This is the floor of an RC servo's gear room, 30,000 a year. Heights are from the servo's underside, y from its middle. From below, at y -8.5, comes a 15 mm motor, only 13 mm across for the first 1.5 mm: face at 13.1, nose 4.2 x 0.8, two M1.6 screws 9.6 apart, pinion 3.84 across up to 15.5. Bushes 3 x 1.7 mm for gear pins have their top faces at 14.25 (y 0.5) and at 18.3 (y -8.5); the second stands inside a turning bell of 6.5 mm bore. A 15.36 mm wheel turns at y 0.5, from 14.4 to 15.2, and is fitted from the side. At y 11 a 5 x 8 x 2 mm bearing, underside at 15.6, puts on 100 N; below it hangs a potentiometer, face at 12.1, neck 3.2, with two 1.7 mm thread-forming screws 12.8 apart, through lugs whose upper faces are at 8.9. The deck rests at its corners on the case's band at 11.2, between spigots that rise to 11.7, inside a 38.6 x 18.5 mm skirt, and clears 2 mm screws at x ±7.9, y ±17.95.

One moulding holds the lower seats of every gear axis, so their spacing depends on one tool and not on assembly. PA6-GF30 gives the stiffness.

The motor's nose is a push fit in a 4.21 mm seat. Above it a 5.9 mm bridge spans the pinion and carries the upper bush, 0.3 mm clear of the bell. Its side is cut away where the wheel passes. That window runs down through the deck, so the mould's core forms it and no slide is needed.

The plate is 1 mm thick over the motor and 2 mm under the output, where the bearing's boss bends it. The boss is 5.01 mm across with a 3.3 mm bore for the potentiometer's neck; 100 N at 2.5 mm over 10 mm³ gives 25 MPa. Three feet carry the bearing's inner ring and leave the wheel its room. The corners are open, since closed screw holes would leave a thin skin outside.

The part in build123d (millimetres):

```python
"""Gear deck. Floor of the gear room: carries motor, potentiometer, both pins and the lower bearing."""

from math import radians, tan
from build123d import *

BODY_L = 40.3
BODY_W = 20.2
CORNER_R = 1.3
Z_UPPER_SEAM = 11.2
DRAFT = 0.5
RIM_WALL = 0.85
SIDE_WALL = 1.3
RIB_WALL = 0.8
DECK_PLAY = 0.05
DECK_INSET = RIM_WALL + DECK_PLAY
CORNER_PAD = 4.2  # side of the square that each screw takes up
SCREW_INSET = 2.2
SCREW_CLEAR = 2.2
SPIGOT_H = 0.5
Z_BAND_TOP = Z_UPPER_SEAM + SPIGOT_H
PINION_BACKLASH = 0.01
STAGES = [
    dict(module=0.3, pinion=10, wheel=50, face=0.8, shift=0.4, backlash=0.06),  # motor to first gear
    dict(module=0.3, pinion=11, wheel=49, face=1.2, shift=0.4, backlash=0.05),  # first to second
    dict(module=0.3, pinion=15, wheel=45, face=1.9, shift=0.3, backlash=0.04),  # second to third
    dict(module=0.5, pinion=11, wheel=31, face=3.2, shift=0.4, backlash=0.06),  # third to output
]
WHEELS = [dict(module=s["module"], teeth=s["wheel"], shift=-s["shift"], backlash=round(s["backlash"] - PINION_BACKLASH, 2)) for s in STAGES]
FACES = [s["face"] for s in STAGES]
CENTRES = [s["module"] * (s["pinion"] + s["wheel"]) / 2 for s in STAGES]
Y_OUTPUT = 11
Y_CENTRE_PIN = Y_OUTPUT - CENTRES[3]
Y_MOTOR = Y_CENTRE_PIN - CENTRES[0]  # the second gear turns over the motor, on the same axis
Z_DECK, DECK_T, DECK_PAD_T = 13.1, 1.0, 2.0  # thin over the motor, thick under the output's boss
Z_DECK_TOP = Z_DECK + DECK_T
END_FLOAT = 0.15  # in all, of the gears on each pin and of the output
GEAR_GAP, WALL_GAP = 0.4, 0.3  # between the faces of gears that overlap, and from a gear to the case
BUSH_PROUD = 0.15
PIP_H = 0.1
CENTRE_PLAY = END_FLOAT / 3
Z_DECK_THRUST = Z_DECK_TOP + BUSH_PROUD  # face of the bush
Z_FIRST_WHEEL = Z_DECK_THRUST + CENTRE_PLAY + PIP_H
Z_SECOND_WHEEL = Z_FIRST_WHEEL + FACES[0] + GEAR_GAP
BUSH_D = 3
BUSH_L = 1.7
BUSH_BOSS_D = 4.7
LEAD_IN = 0.1
MOTOR_PINION_L = 1.4
BRIDGE_D = 5.9
Z_MOTOR_PINION = Z_FIRST_WHEEL + (FACES[0] - MOTOR_PINION_L) / 2
Z_BRIDGE_ROOF = Z_MOTOR_PINION + MOTOR_PINION_L + WALL_GAP
Z_SHORT_PIN = Z_BRIDGE_ROOF + RIB_WALL
Z_BRIDGE_THRUST = Z_SHORT_PIN + BUSH_L
LOWER_BEARING = dict(bore=5, outside=8, width=2)  # MR85
LOWER_BOSS_D = LOWER_BEARING["bore"] + 0.01
Z_OUTPUT = Z_SECOND_WHEEL  # underside of the output gear and of its lower bearing, at the bottom of their float
RING_SEAT_D = 5.9
COUPLER_GAP = 0.2
Z_COUPLER = Z_OUTPUT + LOWER_BEARING["width"] + COUPLER_GAP
MOTOR_NOSE_D = 4.2
MOTOR_HOLES = 9.6
MOTOR_SCREW_CLEAR = 1.8
NOSE_SEAT_D = MOTOR_NOSE_D + 0.01  # a push fit in the deck: it sets the centres of the first stage
PILOT_PLAY = 0.05
POT_H = 4
POT_LUG_T = 0.8
POT_LUG_W = 3.4
POT_HOLES = 12.8
POT_BUSH_D = 3.2
POT_SCREW_PILOT = 1.45
Z_POT = Z_DECK_TOP - DECK_PAD_T
Z_POT_LUGS = Z_POT - POT_H
ON_BASE = (Align.CENTER, Align.CENTER, Align.MIN)
HANGING = (Align.CENTER, Align.CENTER, Align.MAX)


def tip_diameter(module, teeth, shift, **_):
    return module * (teeth + 2 + 2 * shift)


def case_outline(inset=0.0, longer=0.0):
    with BuildSketch() as outline:
        RectangleRounded(BODY_W - 2 * inset, BODY_L + longer - 2 * inset, max(CORNER_R - inset, 0.4))
    return outline.sketch


def corner_pads(side=CORNER_PAD):
    """The four squares that the case screws take up, each rounded about its screw and running out past the case."""
    with BuildSketch() as pads:
        with GridLocations(BODY_W, BODY_L, 2, 2):
            RectangleRounded(2 * side, 2 * side, side - SCREW_INSET)
    return pads.sketch


def bridge_window():
    """What the bridge gives up to the first wheel: the part of its circle that lies within the wheel's reach."""
    reach = Y_CENTRE_PIN - tip_diameter(**WHEELS[0]) / 2 - WALL_GAP
    with BuildSketch() as window:
        with Locations((0, Y_MOTOR)):
            Circle(BRIDGE_D / 2)
        with Locations((0, reach)):
            Rectangle(BRIDGE_D, BRIDGE_D, align=(Align.CENTER, Align.MIN), mode=Mode.INTERSECT)
    return window.sketch


with BuildPart() as deck:
    with BuildSketch(Plane.XY.offset(Z_BAND_TOP)):
        add(case_outline(DECK_INSET))
    extrude(amount=Z_DECK_TOP - Z_BAND_TOP)
    with BuildSketch(Plane.XY.offset(Z_BAND_TOP)):
        add(case_outline(DECK_INSET + SIDE_WALL))
        add(corner_pads(), mode=Mode.SUBTRACT)
        with Locations((0, Y_CENTRE_PIN)):
            Circle(BUSH_BOSS_D / 2, mode=Mode.SUBTRACT)
    extrude(amount=Z_DECK - Z_BAND_TOP, mode=Mode.SUBTRACT)
    # Pad that takes the bending of the output's boss
    with BuildSketch(Plane.XY.offset(Z_POT)):
        with Locations((0, Y_CENTRE_PIN)):
            Rectangle(BODY_W, BODY_L, align=(Align.CENTER, Align.MIN))
        add(case_outline(DECK_INSET), mode=Mode.INTERSECT)
    extrude(amount=Z_DECK - Z_POT)
    # Corner feet stand on the band, between the ends of its spigots
    with BuildSketch(Plane.XY.offset(Z_UPPER_SEAM)):
        add(corner_pads())
        add(case_outline(DECK_INSET), mode=Mode.INTERSECT)
    extrude(amount=SPIGOT_H)
    # The screws pass through open corners: a closed hole would leave a skin outside
    with BuildSketch(Plane.XY.offset(Z_UPPER_SEAM)):
        add(corner_pads(SCREW_INSET + SCREW_CLEAR / 2))
    extrude(amount=Z_DECK_TOP - Z_UPPER_SEAM, mode=Mode.SUBTRACT)
    # Bridge over the motor pinion, with the boss of the short pin's bush
    with Locations((0, Y_MOTOR, Z_DECK_TOP)):
        Cylinder(BRIDGE_D / 2, Z_SHORT_PIN - Z_DECK_TOP, align=ON_BASE)
        Cylinder(BUSH_BOSS_D / 2, Z_BRIDGE_THRUST - BUSH_PROUD - Z_DECK_TOP, align=ON_BASE)
    with BuildSketch(Plane.XY.offset(Z_DECK)):
        add(bridge_window())
        with Locations((0, Y_MOTOR)):
            Circle(NOSE_SEAT_D / 2)
    extrude(amount=Z_BRIDGE_ROOF - Z_DECK, mode=Mode.SUBTRACT)
    with Locations((0, Y_MOTOR, Z_DECK)):
        Cone(NOSE_SEAT_D / 2 + 2 * LEAD_IN, NOSE_SEAT_D / 2, 3 * LEAD_IN, align=ON_BASE, mode=Mode.SUBTRACT)
        with GridLocations(MOTOR_HOLES, 0, 2, 1):
            Cylinder(MOTOR_SCREW_CLEAR / 2, DECK_T, align=ON_BASE, mode=Mode.SUBTRACT)
    with Locations((0, Y_CENTRE_PIN, Z_DECK_TOP), (0, Y_MOTOR, Z_BRIDGE_THRUST - BUSH_PROUD)):
        Cylinder(BUSH_D / 2, BUSH_L - BUSH_PROUD, align=HANGING, mode=Mode.SUBTRACT)
        Cone(BUSH_D / 2, BUSH_D / 2 + 2 * LEAD_IN, 2 * LEAD_IN, align=HANGING, mode=Mode.SUBTRACT)
    # Output boss: three feet carry the lower bearing's inner ring and leave the first wheel its room
    boss = Z_OUTPUT + LOWER_BEARING["width"] - Z_DECK_TOP
    with Locations((0, Y_OUTPUT, Z_DECK_TOP)):
        Cylinder(LOWER_BOSS_D / 2, boss, align=ON_BASE)
        with PolarLocations(0, 3, angular_range=270):
            Box(RING_SEAT_D / 2, 2 * RIB_WALL, Z_OUTPUT - Z_DECK_TOP, align=(Align.MIN, Align.CENTER, Align.MIN))
    with Locations((0, Y_OUTPUT, Z_POT)):
        Cylinder(POT_BUSH_D / 2 + PILOT_PLAY, Z_COUPLER - Z_POT, align=ON_BASE, mode=Mode.SUBTRACT)
    boss_top = deck.faces().filter_by(Axis.Z).filter_by_position(Axis.Y, Y_CENTRE_PIN + BUSH_D, BODY_L).sort_by(Axis.Z)[-1]
    chamfer(boss_top.outer_wire().edges(), 3 * LEAD_IN)
    # Posts for the potentiometer's lugs
    with Locations((0, Y_OUTPUT, Z_POT_LUGS + POT_LUG_T)):
        with GridLocations(POT_HOLES, 0, 2, 1):
            post = POT_H - POT_LUG_T
            Cone(POT_LUG_W / 2 - post * tan(radians(DRAFT)), POT_LUG_W / 2, post, align=ON_BASE)
            Cylinder(POT_SCREW_PILOT / 2, post + DECK_PAD_T, align=ON_BASE, mode=Mode.SUBTRACT)

result = deck.part
```
